Three small servomotors drive a robot's wrist from the rear of its forearm. This part closes the forearm's rear end and carries them. Positions are in mm from the middle shaft's axis, across and up, seen looking back from the wrist, with minus to the left; depths run back from the forearm's face.

- Rear face 210 × 102, oval, with M6 threads at (−22, ±40) and (34, ±40) and 4 mm pins at (8, ±42).
- Outer motors at (±66, 0) on slides that move 3 inward and 1 outward; pulleys 39 across pass through. M5 slide screws sit 36.5 above and below each motor; the forearm has threads for the left pair only.
- The left slide seats at depth 4, the right at 12.
- Middle motor's carrier: depth 12, M5 on a 70 circle. Its 32 mm spigot reaches 3.4 forward into the plate and shuts in the bearing.
- A 20 × 32 × 7 bearing on the middle shaft lies at depth 1.5 to 8.5.
- Motors 2.1 kg each, belt pull about 115 N.
- Yearly need: 800.

Everything hangs on true positions between three axes, while the loads are small. One plate of 6061-T6, milled and then tumbled, holds them all and adds little weight to the arm.

It is 12 mm thick, which gives the M5 threads for the right slide and the middle motor more than two diameters. On the left it is milled down to 4 mm, because that slide seats 8 mm further forward. The thin part does not have to carry the motor alone: its screws pass through into the forearm and clamp it flat.

The outer openings are 50 mm, so a 39 mm pulley keeps 2.5 mm of room even when its slide is 3 mm in. The bearing sits in a 32 mm bore from behind, against a 1.5 mm shoulder.

One pin has a round hole and locates the plate. The other has a slot and only stops it turning, so small errors in pin spacing do no harm.

CAD program (build123d, mm):

```python
"""Motor plate. X runs forward along the middle shaft, Y across and Z up; the forearm's face is at x = -40, and depths run from there toward -X."""

import math
from collections import namedtuple
from build123d import *

WAYS = {"+X": (1, 0, 0), "-X": (-1, 0, 0), "+Y": (0, 1, 0), "-Y": (0, -1, 0), "+Z": (0, 0, 1), "-Z": (0, 0, -1)}
ORIGIN = (0, 0, 0)
PITCH = {3: 0.5, 4: 0.7, 5: 0.8, 6: 1, 8: 1.25, 10: 1.5, 12: 1.75, 16: 2, 20: 2.5}
CLEARANCE = {3: 3.4, 4: 4.5, 5: 5.5, 6: 6.6, 8: 9, 10: 11, 12: 13.5, 16: 18, 20: 22}
DRILL_POINT = 140
PIN_FLOAT = 0.5  # the second pin only clocks the plate, and floats so far each way in its slot
Holes = namedtuple("Holes", "kind way points d depth through spot pitch toward", defaults=(None,))
Bore = namedtuple("Bore", "at way d depth lead", defaults=(0,))
Motor = namedtuple("Motor", "frame flange stator brake resolver cap pilot spigot pcd screw shaft reach key draw plug")
Bearing = namedtuple("Bearing", "bore outside width")


def plane(at=ORIGIN, way="+Z"):
    return Plane(tuple(at), x_dir=(0, 1, 0) if "X" in way else (1, 0, 0), z_dir=WAYS[way])


def place(at=ORIGIN, way="+Z", spin=0):
    return plane(at, way).location * Rot(0, 0, spin)


def polar(r, angle):
    return r * math.cos(math.radians(angle)), r * math.sin(math.radians(angle))


def spaced(count):
    return tuple((k + 0.5) * 360 / count for k in range(count))


def ring(at, way, pcd, angles):
    return [tuple(plane(at, way).from_local_coords(polar(pcd / 2, a))) for a in angles]


def corners(a, b):
    return [(a, b), (-a, b), (-a, -b), (a, -b)]


def tapped(way, points, size, depth, through=False, pitch=None):
    return Holes("tap", way, points, size, depth, through, None, pitch or PITCH[size])


def clear(way, points, size, depth, spot=None):
    return Holes("drill", way, points, CLEARANCE[size], depth, True, spot, None)


def reamed(way, points, d, depth, through=False):
    return Holes("ream", way, points, d, depth, through, None, None)


def slotted(way, points, d, toward):
    return Holes("slot", way, points, d, d + 0.5, False, None, None, toward)


def motor_ring(motor, at, way, spin=0):
    return ring(at, way, motor.pcd, [a + spin for a in spaced(4)])


ELBOW_UP = 150
SMALL = Motor(60, 8, 84, 34, 24, 56, 50, 3, 70, 5, 14, 30, (5, 2), 0, 17)
B6804 = Bearing(20, 32, 7)
NOTCH_DEPTH = 1.5
ARM_BACK, ARM_FRONT, SEAM_R = -40, 445, 61
ARM_SKIN = [(ARM_BACK, 99, 201, 105, 3), (10, 97, 203, 105, 3), (110, 90, 208, 92, 2.8), (240, 82, 215, 71, 2.3), (340, 85, 214, 64, 2), (ARM_FRONT, ELBOW_UP - SEAM_R, ELBOW_UP + SEAM_R, SEAM_R, 2)]
MOTOR_PITCH = 66
MOTOR_PLATE_T = 12
STEP_Y, STEP_T = -32, 4  # the plate is thinner under the left motor, whose belt is the front one
MOTOR_FACE = ARM_BACK - MOTOR_PLATE_T
MOTOR_PLATE_CORNER, MOTOR_PLATE_SCREWS, MOTOR_PLATE_PINS = (99, 39), [(y, z) for y in (-22, 34) for z in (-40, 40)], [(8, 42), (8, -42)]
SLIDE_SCREWS = [(0, 36.5), (0, -36.5)]
REAR_SHOULDER = 1.5  # the bearing, shut in between it and the spigot of the middle motor's carrier, locates the middle shaft
MOTOR_PLATE_BORES = [Bore((ARM_BACK - STEP_T, -MOTOR_PITCH, 0), "-X", SMALL.pilot, STEP_T), Bore((MOTOR_FACE, MOTOR_PITCH, 0), "-X", SMALL.pilot, MOTOR_PLATE_T),
                     Bore((MOTOR_FACE, 0, 0), "-X", 28, MOTOR_PLATE_T), Bore((MOTOR_FACE, 0, 0), "-X", B6804.outside, MOTOR_PLATE_T - REAR_SHOULDER, 0.5)]
PLATE_PINS = reamed("+X", [(ARM_BACK, *p) for p in MOTOR_PLATE_PINS], 4, 6.5)  # the first locates the plate, the second clocks it in a slot
MOTOR_PLATE_HOLES = [clear("-X", [(MOTOR_FACE, *p) for p in MOTOR_PLATE_SCREWS], 6, MOTOR_PLATE_T), PLATE_PINS._replace(points=PLATE_PINS.points[:1]), slotted("+X", PLATE_PINS.points[1:], PLATE_PINS.d, PLATE_PINS.points[0]),
                     tapped("-X", motor_ring(SMALL, (MOTOR_FACE, 0, 0), "-X") + [(MOTOR_FACE, MOTOR_PITCH + u, v) for u, v in SLIDE_SCREWS], SMALL.screw, MOTOR_PLATE_T, True),
                     clear("-X", [(ARM_BACK - STEP_T, u - MOTOR_PITCH, v) for u, v in SLIDE_SCREWS], SMALL.screw, STEP_T)]


def rounded(points, on=Plane.XY, radius=0):
    """A sketch through the corners (u, v) or (u, v, radius)."""
    with BuildSketch(on) as sketch:
        with BuildLine():
            Polyline([p[:2] for p in points], close=True)
        make_face()
        for u, v, r in [(*p, radius)[:3] for p in points]:
            if r:
                fillet(sketch.vertices().sort_by_distance((u, v, 0))[0], r)
    return sketch.sketch


def revolved(profile, at=ORIGIN, way="+Z"):
    """The profile (r, z) or (r, z, radius) turned about way."""
    on = plane(at, way)
    with BuildPart() as solid:
        revolve(rounded(profile, Plane(on.origin, x_dir=on.x_dir, z_dir=-on.y_dir)), Axis(on.origin, on.z_dir))
    return solid.part


def pilot_drill(holes):
    """Diameter and full depth of the drill that goes before a tap or reamer."""
    if holes.kind == "tap":
        return round(holes.d - holes.pitch + 0.01, 1), holes.depth + 2 * holes.pitch
    return (holes.d - 0.2, holes.depth + 0.5) if holes.kind == "ream" else (holes.d, holes.depth)


def pin_slot(holes, point):
    """As wide as its pin, H7."""
    with BuildPart() as solid:
        with BuildSketch(Plane(point, x_dir=Vector(holes.toward) - Vector(point), z_dir=WAYS[holes.way]).offset(-holes.depth)):
            SlotCenterToCenter(2 * PIN_FLOAT, holes.d)
        extrude(amount=holes.depth + 0.5)
    return solid.part


def drilled(*sets):
    """What drills, taps, reamers, counterbores and slot mills take away."""
    out = []
    for holes in sets:
        if holes.kind == "slot":
            out += [pin_slot(holes, p) for p in holes.points]
            continue
        r, (drill, deep) = holes.d / 2, pilot_drill(holes)
        mouth = [(0, holes.spot[1] + 1), (holes.spot[0] / 2, holes.spot[1] + 1), (holes.spot[0] / 2, 0), (r, 0)] if holes.spot else [(0, 0.5), (r, 0.5)]
        tip = deep + drill / 2 / math.tan(math.radians(DRILL_POINT / 2))
        end = [(r, -holes.depth - 0.5), (0, -holes.depth - 0.5)] if holes.through else [(r, -holes.depth), (drill / 2, -holes.depth), (drill / 2, -deep), (0, -tip)]
        tool = revolved(mouth + end)
        out += [place(p, holes.way) * tool for p in holes.points]
    return out


def bored(bore):
    """A seat with its lead-in."""
    r = bore.d / 2
    mouth = [(r + bore.lead, 0.5), (r + bore.lead, 0), (r, -bore.lead)] if bore.lead else [(r, 0.5)]
    return revolved([(0, 0.5), *mouth, (r, -bore.depth), (0, -bore.depth)], bore.at, bore.way)


def notched(notch):
    """What a pointed cutter takes away along a notch."""
    start, end, up = Vector(notch.start), Vector(notch.end), Vector(WAYS[notch.way])
    with BuildPart() as solid:
        for rise in (0.05, 2 * NOTCH_DEPTH):
            with BuildSketch(Plane((start + end) / 2 + up * (rise - NOTCH_DEPTH), x_dir=end - start, z_dir=up)):
                SlotCenterToCenter((end - start).length, 2 * rise)
        loft(ruled=True)
    return solid.part


def machine(bores=(), holes=(), notches=()):
    """Cuts seats, holes and notches into the part that is being built."""
    for bore in bores:
        add(bored(bore), mode=Mode.SUBTRACT)
    if holes:
        add(drilled(*holes), mode=Mode.SUBTRACT)
    for notch in notches:
        add(notched(notch), mode=Mode.SUBTRACT)


def motor_plate_outline():
    """Four arcs close to the forearm's rear end; the rounded corners stand out about 4 mm beyond it."""
    _, under, upper, half, _ = ARM_SKIN[0]
    a, b, c, d = corners(*MOTOR_PLATE_CORNER)
    with BuildSketch(Plane.YZ.offset(MOTOR_FACE)) as sketch:
        with BuildLine():
            for start, middle, end in ((a, (0, (upper - under) / 2), b), (b, (-half, 0), c), (c, (0, (under - upper) / 2), d), (d, (half, 0), a)):
                ThreePointArc(start, middle, end)
        make_face()
        fillet(sketch.vertices(), 24)
    return sketch.sketch


with BuildPart() as part:
    extrude(motor_plate_outline(), MOTOR_PLATE_T, dir=(1, 0, 0))
    with Locations((ARM_BACK - STEP_T, STEP_Y)):
        Box(MOTOR_PLATE_T, 2 * MOTOR_PITCH, 2 * MOTOR_PITCH, align=(Align.MAX, Align.MAX, Align.CENTER), mode=Mode.SUBTRACT)
    machine(MOTOR_PLATE_BORES, MOTOR_PLATE_HOLES)

result = part.part
```
